We need the engine cover and airbox for a toy formula car with a solar panel where the cockpit would be. Measure from the panel's rear edge on the centreline, at deck level; y rearward, z up.

The panel's top is at z 2. Its cells leave a middle band free, 6.4 mm wide. The airbox should reach about 13 mm forward over that band and keep the panel from lifting in a 1 m packed drop. The panel goes in first.

The deck starts at y 0.2, is 29 mm wide there and 1.1 mm thick. It has 1.9 mm through holes at x ±5.5, y 3.5, and a 2 mm hole at x 0, y 3.1 for a 1.7 x 6 mm tapping screw from below. Fins stand at x ±10.5 from y 7 to 15. The rear wing passes over at z 3.3 from y 15.8. Stay below z 15. It lives in the sun; 50,000 a year.

Roof and airbox are one ABS injection moulding, in a light-stabilised grade, cored from below to walls of about 1 mm.

The beam under the airbox is 4.4 mm wide, inside the 6.4 mm band, so a high sun still reaches the cells on both sides. Under it a toe, 2.4 mm wide, stops 0.1 mm above the panel: it does not press on the panel, but catches it in a drop.

Two 1.6 mm pegs locate the cover in the deck's holes. The screw comes up into a 3.8 mm boss with a 1.3 mm pilot hole, so nothing shows from above.

The airbox has a slot through its side and a shallow field sunk in each flank. Two slides form the fields and meet in the slot. The roof narrows toward the tail to pass between the fins, and the spine falls to under z 2.5 before it reaches the wing.

The part in build123d (millimetres):

```python
"""Engine cover.

x runs across the car, y rearward from the front axle, z up from the ground. The brief's datum lies at y 55.5, z 14.8.
"""

from functools import cache
from math import radians, tan
from build123d import *

WALL = 1
DRAFT = 1
LEAN = tan(radians(DRAFT))
RIB_LEAN = 0.6 * LEAN  # the screw boss
LEAD_IN = 0.3
ACROSS = 25  # further out than any moulding reaches
SCREW_L = 6
PILOT_D = 1.3
BOSS_D = 3.8
COVER_SCREW_Y = 58.6
PEG_D = 1.6
PEG_L = 2
COVER_PEGS = [(5.5, 59), (-5.5, 59)]
TYRE_D = 15.6
AXLE_Z = TYRE_D / 2
SEAT_Z = 13.6
DRUM_R = 7  # from the rear axle's middle up to the deck
DECK_Z = AXLE_Z + DRUM_R
BOARD_T = 0.6
RESIN_T = 1.6
TAPE_T = 1
PANEL_Z = SEAT_Z + TAPE_T
ROOF = [(55.5, 14.6, 19.3), (62, 10.5, 18.6), (68, 7.6, 17.4), (72.3, 4.4, 16.3)]  # y, half width, top
ROOF_FRONT, ROOF_BACK, EAVE = 56, 72.2, 0.9
CAP_AT, CAP_D, CAP_BEAD = (6.8, 61.3), 3, 0.3  # filler caps
SPINE = [(42.5, 25.8), (50, 25.5), (55, 24.3), (62, 21.2), (71.8, 16.6)]
SPINE_W, SPINE_L, SPINE_CHIN, SPINE_EDGE = 3.9, SPINE[-1][0] - SPINE[0][0], 21.4, 0.4
SLOT = [(43.7, 20), (43.7, 24.6), (50, 24.3), (56, 22.3), (56, 19.5)]
BEAM = [(43.4, 18.2, 20.9), (57, 17.5, 20), (70, 16.1, 16.8)]  # y, underside, top of the flank
BEAM_W, BEAM_RIDGE = 4.4, 0.7
SUNK_X, SUNK = 1.8, [(44.3, 19.3), (44.3, 22), SLOT[3], (63.3, 19.4), (63.3, 18.8), (56, 19.4)]  # a field sunk in each flank
PIP_Z, PIP_D, PIP_L = 23.5, 0.8, 2.4
TOE_Y, TOE_W, TOE_Z = 52, 2.4, PANEL_Z + BOARD_T + RESIN_T + 0.1  # a toe under the beam keeps the panel down
FRONT_VIEW = Plane.XZ  # sketches of x, z; its normal points to the nose
SIDE_VIEW = Plane.YZ  # sketches of y, z


def at_y(y):
    return FRONT_VIEW.offset(-y)


def mirrored(points):
    """The same points on the far side of the car, in reverse order."""
    return [(-x, *rest) for x, *rest in reversed(points) if x]


def outline(plane, *runs):
    """A face on plane through runs of points: a list is a straight chain, a tuple a smooth curve."""
    with BuildSketch(plane) as face:
        with BuildLine():
            for run, following in zip(runs, runs[1:] + runs[:1]):
                if isinstance(run, tuple):
                    Spline(*run)
                elif len(run) > 1:
                    Polyline(*run)
                if run[-1] != following[0]:
                    Line(run[-1], following[0])
        make_face()
    return face.sketch


def both_sides(shape):
    return [shape, shape.mirror(Plane.YZ)]


def peg(x, y, z, way=1):
    """A locating peg that stands on z, with a lead-in at its tip."""
    with BuildPart() as part:
        with Locations((x, y, z + way * PEG_L / 2)):
            Cylinder(PEG_D / 2, PEG_L)
        chamfer(part.edges().filter_by(GeomType.CIRCLE).sort_by(Axis.Z)[-1 if way > 0 else 0], LEAD_IN)
    return part.part


def turned(x, y, profile):
    """An upright round body through (radius, z) points."""
    with BuildPart() as part:
        revolve(outline(Plane(origin=(x, y, 0), x_dir=(1, 0, 0), z_dir=(0, -1, 0)), [(0, profile[0][1]), *profile, (0, profile[-1][1])]), Axis((x, y, 0), (0, 0, 1)))
    return part.part


def bore(x, y, diameter, start, end):
    """An upright hole with a lead-in where it starts."""
    r = diameter / 2
    return turned(x, y, [(r + LEAD_IN, start), (r, start + (LEAD_IN if end > start else -LEAD_IN)), (r, end)])


def block(x, y, z, width, length, height, taper=0.6 * DRAFT):
    """A drafted block that stands on z."""
    with BuildPart() as part:
        with BuildSketch(Plane.XY.offset(z)):
            with Locations((x, y)):
                Rectangle(width, length)
        extrude(amount=height, taper=taper)
    return part.part


def roof_row(y, half, top, inset=0.0):
    with BuildSketch(at_y(y)) as face:
        with BuildLine():
            eave, drop = DECK_Z + EAVE, inset * 1.2
            arc = ThreePointArc((-half, eave - drop), (0, top - drop), (half, eave - drop))
            Polyline(arc @ 1, (half + 0.05, DECK_Z - 2), (-half - 0.05, DECK_Z - 2), arc @ 0)
        make_face()
    return face.sketch


@cache
def roof(inset=0.0):
    """The arched roof of the engine cover; with inset, the room under it."""
    front, back, foot, rise = ROOF_FRONT + inset, ROOF_BACK - inset, DECK_Z - inset / 5, 8
    with BuildPart() as part:
        loft([roof_row(*row, inset) for row in ROOF])
        extrude(outline(SIDE_VIEW, [(front, foot), (front + 2 * rise * LEAN, foot + rise), (back - 2 * rise * LEAN, foot + rise), (back, foot)]), ACROSS, both=True, mode=Mode.INTERSECT)
    return part.part


def beam_row(y, under, top):
    half = [(BEAM_W / 2, under), (BEAM_W / 2 - 0.08, top), (WALL / 2, top + BEAM_RIDGE)]
    return outline(at_y(y), half + mirrored(half))


def spine_section(half):
    """The spine from the front: it narrows upward."""
    foot, rise = DECK_Z - 1, 13
    side = [(half, foot), (half - rise * LEAN, foot + rise)]
    return outline(at_y(SPINE[0][0] - 1), side + mirrored(side))


def airbox_room(grown=0.0):
    """The groove that cores out the beam and the spine from below."""
    front, back, step, foot = BEAM[0][0] + WALL - grown, SPINE[-1][0] - 3 + grown, SLOT[-1][0] + WALL - grown, DECK_Z - 1
    with BuildPart() as part:
        top = [(front + 0.2, BEAM[0][2] - 0.7), (step, BEAM[1][2] - 0.7), (step + 0.1, SLOT[3][1] - 0.3), (SPINE[3][0], SPINE[3][1] - 1.4), (back - 0.1, SPINE[4][1])]
        extrude(outline(SIDE_VIEW, [(front, foot), *[(y, z + grown) for y, z in top], (back, foot)]), ACROSS, both=True)
        extrude(spine_section(SPINE_W / 2 + 0.1 - WALL + grown), SPINE_L + 2, dir=(0, 1, 0), mode=Mode.INTERSECT)
    return part.part


front, back = SPINE[0][0], SPINE[-1][0]
with BuildPart() as cover:
    add(roof())
    # Airbox: a slotted blade on a ridged beam, with a pip on its face
    with BuildPart() as blade:
        root, belly = ROOF_FRONT + WALL / 2, BEAM[0][1] + 1
        chin = [(back, DECK_Z + 0.5), (root, DECK_Z + 0.5), (root, belly), (BEAM[0][0] + 0.3, belly), (BEAM[0][0] + 0.2, SPINE_CHIN - 0.9), (front - 0.1, SPINE_CHIN)]
        extrude(outline(SIDE_VIEW, tuple(SPINE), chin), ACROSS, both=True)
        extrude(spine_section(SPINE_W / 2 + 0.1), SPINE_L + 2, dir=(0, 1, 0), mode=Mode.INTERSECT)
        fillet([e for e in blade.edges() if e.geom_type == GeomType.BSPLINE or e.center().Z > SPINE_CHIN + 1 and e.center().Y < front + 0.5], SPINE_EDGE)
        extrude(outline(SIDE_VIEW, [SLOT[0]], tuple(SLOT[1:4]), [SLOT[4]]), ACROSS, both=True, mode=Mode.SUBTRACT)
    loft([beam_row(*row) for row in BEAM], ruled=True)
    add(both_sides(extrude(outline(SIDE_VIEW.offset(SUNK_X), SUNK), WALL, dir=(1, 0, 0), mode=Mode.PRIVATE)), mode=Mode.SUBTRACT)
    with Locations((0, front + 0.05, PIP_Z)):
        Cylinder(PIP_D / 2, PIP_L - PIP_D)
        with Locations((0, 0, (PIP_L - PIP_D) / 2), (0, 0, (PIP_D - PIP_L) / 2)):
            Sphere(PIP_D / 2)
    # Filler caps
    for side in (1, -1):
        spot, normal = max(roof().find_intersection_points(Axis((side * CAP_AT[0], CAP_AT[1], 0), (0, 0, 1))), key=lambda hit: hit[0].Z)
        with Locations(Plane(spot - normal * 0.05, z_dir=normal)):
            Torus(CAP_D / 2, CAP_BEAD)
    # Cored from below, round a screw boss, the toe and two locating pegs
    with BuildPart(mode=Mode.SUBTRACT):
        add([roof(WALL), airbox_room()])
        rise = SPINE[0][1] - DECK_Z
        add(turned(0, COVER_SCREW_Y, [(BOSS_D / 2, DECK_Z), (BOSS_D / 2 + rise * RIB_LEAN, DECK_Z + rise)]), mode=Mode.SUBTRACT)
    add(bore(0, COVER_SCREW_Y, PILOT_D, DECK_Z, DECK_Z + SCREW_L + 0.2), mode=Mode.SUBTRACT)
    add(block(0, TOE_Y, TOE_Z, TOE_W, WALL, BEAM[1][2] - TOE_Z, -0.6 * DRAFT))
    for x, y in COVER_PEGS:
        add(peg(x, y, DECK_Z, -1))
        add(turned(x, y, [(PEG_D / 2, DECK_Z), (PEG_D / 2 + 0.05, ROOF[1][2] - 1)]))

result = cover.part
```
